Electrics on the front of a lifting column need a cover that comes off forwards; x runs forward from the column, y left from its middle, z up from a tube's axis. Two 28.6 mm tubes at z 0 and 189 cross inside it at x 75 and leave through both sides, the contents reach x 125 and z −38 to 226, and M4 standoffs end at y ±176.8, x 15, z −28, 28, 161 and 216. Plates 30.6 mm wide, on standoffs of their own, close the sides behind the tubes. It carries three 22 mm panel controls on the left at x 103, z 48, 96 and 144, two cable grommets for 16 mm holes in front at y ±80, z 170, and a 0.5 kg controller on top with M4 threads 70 mm apart and a lead between them; 10 a year, used indoors.

A deep, light shell with rounded corners suits vacuum forming. At ten a year one open mould does, and routing and drilling add the openings. The shell has about 2.4 times the area of its opening, so an average wall of 2.6 mm takes 6.35 mm sheet. ABS in white needs no paint. Round a battery and its wiring it must be a flame-retardant grade, rated UL 94 V-0 at the thinnest wall after forming, not only at the sheet's 6.35 mm.

The inside is 355.2 × 315 mm at the rim and 139.5 mm deep, with a 2.6 mm wall. That slips over the standoffs, and leaves about 17 mm in front of the contents. The sides have 3 degrees of draft, and the front edges an inside radius of 18 mm, so the sheet releases from the mould and does not thin sharply at the edges.

The tubes stay in place, so each side has two notches open to the rear. They are 32 mm wide, 1.7 mm clear of the tube all round, and end in a half circle about its axis. Behind the tubes the plates fill them to within 0.7 mm a side, which keeps fingers out. Eight M4 screws hold the sides. The three controls get 22.5 mm holes drilled square to the sloping wall, and the grommets and the controller's lead get 16 mm ones.

The model, in build123d:

```python
"""White cover, with x to the left, y up and z forward.

The origin lies in the plane of the rim, at the brief's x 3, y 0, z 84. Heights among the constants are the brief's z plus 1040.
"""

import math
from build123d import *

RIGHT, LEFT = SIDES = (-1, 1)
PX = (1, 0, 0)
PY = (0, 1, 0)
PZ = (0, 0, 1)
NZ = (0, 0, -1)
BELOW = (Align.CENTER, Align.CENTER, Align.MAX)


def frame(origin, x=PX, z=PZ):
    return Plane(origin, x_dir=x, z_dir=z).location


def facing(out, *points):
    """Mouths of holes; each one's z points out of the wall."""
    return [Plane(p, z_dir=out).location for p in points]


def sunk(places, depth):
    return [p * Pos(0, 0, -depth) for p in places]


CLEARANCE = {2.5: 2.9, 3: 3.4, 4: 4.5, 5: 5.5, 6: 6.6, 8: 9, 10: 10.5, 12: 13}
BUTTON_HEAD = {3: (5.7, 2), 4: (7.6, 2.5), 5: (9.5, 3), 6: (10.5, 4), 8: (14, 5), 10: (17.5, 6)}  # ISO 7380
ARM_Z = 1229
BRACE_Z = 1040
CROSS_X = 75
COVER_X, COVER_Z, COVER_W, COVER_H, COVER_DEEP = 3, 1124, 355.2, 315, 139.5  # inside
COVER_T, COVER_R, COVER_DRAFT, COVER_NOTCH = 2.6, 18, 3, 32
COVER_SCREW_X, COVER_ROWS = 15, (1012, 1068, 1201, 1256)
COVER_SEAT = COVER_W / 2 + COVER_T - (COVER_SCREW_X - COVER_X - BUTTON_HEAD[4][0] / 2) * math.tan(math.radians(COVER_DRAFT))
GROMMET_Y = 80
GROMMET_Z = 1210
GROMMET_HOLE = 16
CONTROL_X, CONTROL_ROWS = 103, (1136, 1088, 1184)  # main switch, leg release and start button in the cover's left wall
CONTROL_HOLES = [Pos(COVER_X, COVER_W / 2 + COVER_T, z) * Rot(0, 0, -COVER_DRAFT) * frame((CONTROL_X - COVER_X, 0, 0), PX, PY) for z in CONTROL_ROWS]
CONTROL_HOLE = 22.5
CONTROLLER_SPAN = 70
CONTROLLER_AT = Pos(COVER_X, -8, COVER_Z + COVER_H / 2 + COVER_T) * Rot(0, COVER_DRAFT, 0) * Pos(72, 0, 0)
CONTROLLER_HOLES = facing(NZ, *[(k * CONTROLLER_SPAN / 2, 0, -COVER_T) for k in SIDES])


def rounded_corner(before, corner, after):
    """Start, middle and end of the arc at a corner (x, y, radius)."""
    p = Vector(corner[:2])
    if len(corner) < 3:
        return p, p, p
    a, b = (Vector(before[:2]) - p).normalized(), (Vector(after[:2]) - p).normalized()
    half, r = math.radians(a.get_angle(b)) / 2, corner[2]
    return p + a * (r / math.tan(half)), p + (a + b).normalized() * (r / math.sin(half) - r), p + b * (r / math.tan(half))


def profile(points, plane=Plane.XY):
    """A sketch through corners (x, y) or (x, y, radius)."""
    if sum(a[0] * b[1] - a[1] * b[0] for a, b in zip(points, points[1:] + points[:1])) < 0:
        points = points[::-1]
    arcs = [rounded_corner(points[k - 1], p, points[(k + 1) % len(points)]) for k, p in enumerate(points)]
    with BuildSketch(plane) as sketch:
        with BuildLine():
            for k, (start, middle, end) in enumerate(arcs):
                if (start - arcs[k - 1][2]).length > 1e-6:
                    Line(arcs[k - 1][2], start)
                if (end - start).length > 1e-6:
                    ThreePointArc(start, middle, end)
        make_face()
    return sketch.sketch


def oblong(x0, x1, y0, y1, *radius):
    return [(x0, y0, *radius), (x1, y0, *radius), (x1, y1, *radius), (x0, y1, *radius)]


def extrude_x(points, x0, x1, mode=Mode.ADD):
    extrude(profile(points, Plane.YZ.offset(min(x0, x1))), abs(x1 - x0), dir=PX, mode=mode)


def drilled(places, d, depth):
    with Locations(*places):
        Cylinder(d / 2, depth, align=BELOW, mode=Mode.SUBTRACT)


def seen_from(place, places):
    return [place.inverse() * p for p in places]


COVER_AT = frame((COVER_X, 0, COVER_Z), PY, PX)
COVER_HOLES = [p for k in SIDES for p in facing((0, k, 0), *[(COVER_SCREW_X, k * COVER_SEAT, z) for z in COVER_ROWS])]
GROMMET_HOLES = facing(PX, *[(COVER_X + COVER_DEEP + COVER_T, k * GROMMET_Y, GROMMET_Z) for k in SIDES])


def cover_form(grown):
    with BuildPart() as form:
        with BuildSketch():
            RectangleRounded(COVER_W + 2 * grown, COVER_H + 2 * grown, COVER_R + 6 + grown)
        extrude(amount=COVER_DEEP + grown, taper=COVER_DRAFT)
        fillet(form.edges().group_by(Axis.Z)[-1], COVER_R + grown)
    return form.part


with BuildPart() as cover:
    add(cover_form(COVER_T))
    add(cover_form(0), mode=Mode.SUBTRACT)
    for z in (ARM_Z - COVER_Z, BRACE_Z - COVER_Z):
        extrude_x(oblong(z - COVER_NOTCH / 2, z + COVER_NOTCH / 2, -COVER_NOTCH, CROSS_X - COVER_X + COVER_NOTCH / 2, COVER_NOTCH / 2), -COVER_W, COVER_W, Mode.SUBTRACT)
    drilled(sunk(seen_from(COVER_AT, COVER_HOLES + [CONTROLLER_AT * p for p in CONTROLLER_HOLES]), -1), CLEARANCE[4], COVER_T + 3)
    drilled(sunk(seen_from(COVER_AT, GROMMET_HOLES + [CONTROLLER_AT]), -1), GROMMET_HOLE, COVER_T + 2)
    drilled(sunk(seen_from(COVER_AT, CONTROL_HOLES), -1), CONTROL_HOLE, COVER_T + 2)

result = cover.part
```
